Mount a small air cylinder behind the tool plate of a robot's screwdriving head. Heights are in mm above the cylinder's axis.

- The cylinder has an M16 × 1.5 nose, 15 long, with a lock nut 4 thick and 19 across flats.
- Two M5 threads, 24 apart, lie 55 up in an aluminium block. The flat face to mount on runs from 23 to 67 and is 60 wide.
- The cylinder pulls toward that face with up to 104 N and pushes away with 34 N, at every screw driven.
- A spindle slides past; its top lies 33 below the axis.
- The rod must be free to find its line when the nut is tightened.
- 400 a year.

A flat plate does this job, so it is laser-cut from 6061-T6 and needs no bend or machining.

Thickness comes from the nose: 6 mm of plate and 4 mm of nut use 10 of its 15 mm. It is also strong enough. Pulling in, the cylinder bends the plate over the lower end of the mounting face with 104 × 23 = 2.4 N m. Over 48 mm of width that is 8 MPa. Pushing away gives about the same at the screw holes.

The plate is 82 mm high, from 67 mm above the axis to 15 mm below it. That lower edge supports the nut's corners, which reach 11 mm, and stays 18 mm clear of the spindle.

The nose hole is 16.4 mm and the screw holes are 5.5 mm. Their play lets the cylinder line up with its rod before everything is tightened.

The model, in FreeCAD:

```python
"""Cylinder plate. The cylinder's axis lies along x at y = 0 and z = -179, so a height above it is z + 179; the side that is mounted lies at x = -14."""

import FreeCAD as App
import Part
from FreeCAD import Vector

X = Vector(1, 0, 0)
CLEAR = {3: 3.4, 4: 4.5, 5: 5.5, 6: 6.6, 8: 9, 10: 11, 12: 13.5, 16: 17.5}

TOOL_TOP = -146
TOOL_T = 10
TOOL_BACK = -14
TOOL_UNDER = TOOL_TOP - TOOL_T
SLIDER_UNDER = TOOL_UNDER - 13
ROD_Z = SLIDER_UNDER - 10
CYLINDER_PLATE, CYLINDER_PLATE_T, CYLINDER_NOSE = (48, -194, -112), 6, 16  # ISO 6432, bore 16
CYLINDER_PLATE_SPOTS = [(-12, -124), (12, -124)]


def drill(d, y, z):
    return Part.makeCylinder(d / 2, CYLINDER_PLATE_T + 2, Vector(TOOL_BACK - 1, y, z), X)


width, low, high = CYLINDER_PLATE
plate = Part.makeBox(CYLINDER_PLATE_T, width, high - low, Vector(TOOL_BACK, -width / 2, low))
plate = plate.makeFillet(3, [e for e in plate.Edges if e.BoundBox.XLength > CYLINDER_PLATE_T / 2])

holes = [drill(CYLINDER_NOSE + 0.4, 0, ROD_Z)]
holes += [drill(CLEAR[5], y, z) for y, z in CYLINDER_PLATE_SPOTS]

result = plate.cut(holes)
Part.show(result)
```
